One end of a tray rack has to be closed, so that nothing can fall out or be reached through it. The rack travels this end first, so expect knocks from door frames and trolleys.

The frame is welded from 25 mm square steel tube with 3 mm corner radii. It is 724 mm wide and runs from 422 to 1,544 mm above the floor. The pane lies on its outside.

Fixing points are in the middle of the top and bottom tubes, at the centre and 290 mm to each side. They take 4.8 mm tapping screws with 9 mm heads.

The rack may stand in a sunny window or a cold delivery bay: allow for 40 °C of temperature change. Keep it light, since people push the rack by hand. 50 a year.

Knocks at the leading end point to polycarbonate, which dents where acrylic would crack. A 3 mm sheet weighs about 2.9 kg and lies against steel tube on all four sides.

It is cut on a router, 716 x 1,122 mm with 4 mm corners. At the sides it stops 4 mm inside the frame, so its edge lies on the flat of the tube and not over the 3 mm radius.

Growth is the real question. The screw rows are 1,097 mm apart, and polycarbonate grows about 53 millionths per degree more than steel. Over 40 °C that is 2.3 mm. Holes of 7.5 mm round a 4.8 mm screw give 1.35 mm at each row, 2.7 in all, so the pane can move without buckling. The screws are drawn up only lightly, to let it slide.

The two rows alone do not close the end, as they leave the long sides free. A push of 4 N from inside at mid-height then bows the pane out by about 30 mm, even with its whole width resisting, and fingers or small things pass through that gap. So it has three more 7.5 mm holes down each side, 12.5 mm in from its edge, at mid-height and 290 mm above and below. Between two of these screws the edge spans 290 mm. If only its outer 100 mm resist the same push, it bows by 4 x 290³ / (48 x 2,350 x 225) = 3.8 mm, too little for a finger. The pane grows by 1 mm at most there, which these holes allow.

The side tubes need pilot holes to match. The frame's designer is asked for three of 3.8 mm in each, 693, 983 and 1,273 mm above the floor and 16.5 mm in from the frame's outside, through the wall under the pane only.

The 9 mm heads alone are too small for these holes. They overlap the pane by only 0.75 mm all round, and when it has slid 1.35 mm they leave 0.6 mm of the hole open on one side. So each of the twelve screws gets a 15 mm washer under its head, which even then overlaps the pane by over 2 mm.

CAD program (FreeCAD, mm):

```python
"""End pane."""

import FreeCAD as App
import Part
from FreeCAD import Vector

RACK_Y = 362
RACK_UNDER = 422
RACK_TOP = 1544
POST = 25
PANE_SCREWS_Y = (-290, 0, 290)
SIDE_SCREWS_Y, SIDE_SCREWS_Z = 345.5, (693, 983, 1273)
END_PANE_T = 3


def holes(places, d, depth):
    return [Part.makeCylinder(d / 2, depth + 2, p - Vector(1, 0, 0), Vector(1, 0, 0)) for p in places]


def pane_screws(x):
    return [Vector(x, y, z) for y in PANE_SCREWS_Y for z in (RACK_UNDER + POST / 2, RACK_TOP - POST / 2)]


def side_screws(x):
    """These keep the long sides from bowing out."""
    return [Vector(x, side * SIDE_SCREWS_Y, z) for side in (-1, 1) for z in SIDE_SCREWS_Z]


pane = Part.makeBox(END_PANE_T, 2 * (RACK_Y - 4), RACK_TOP - RACK_UNDER, Vector(-END_PANE_T, 4 - RACK_Y, RACK_UNDER))
pane = pane.makeFillet(4, [e for e in pane.Edges if abs(e.Length - END_PANE_T) < 1e-6])
pane = pane.cut(holes(pane_screws(-END_PANE_T) + side_screws(-END_PANE_T), 7.5, END_PANE_T))  # room for the pane to grow; a 15 mm washer covers each

result = pane
Part.show(result)
```
